Each blade grip of a model helicopter turns on a 7.96 mm steel spindle, and two rings per grip keep its bearings apart from their neighbours; with two grips that makes 1,200 rings a year. The outer ring stands between a thrust bearing's shaft race, 15.7 mm across, and a radial bearing with an inner ring 10.6 mm across, and passes on the blade's pull of 3 kN. The inner one stands between the other radial bearing's inner ring and a rubber O-ring, which lies flush in an 11.4 mm bore of the rotor hub.

One ring can serve both places if it meets the tighter limits of each. It must touch only the inner ring of a radial bearing, so it is 10.6 mm outside. That also clears the hub's 11.4 mm bore, so it presses on the rubber and never on the hub.

The bore is reamed to 8 mm, to sit square on the spindle. The face is then 38 mm², and 3 kN presses on it with 79 MPa, which brass C360 carries. A thickness of 1.5 mm separates the grip's turning parts from what stands still beside them and adds little to the spindle's length.

It is turned to 10.6 mm, drilled, reamed and parted from 11 mm bar.

The model, in CadQuery:

```python
"""Spindle spacer."""

import cadquery as cq

SPINDLE_D = 8
SPINDLE_SPACER = 1.5

bore = SPINDLE_D
outside = 10.6
length = SPINDLE_SPACER

result = cq.Workplane("XY").circle(outside / 2).circle(bore / 2).extrude(length)
```
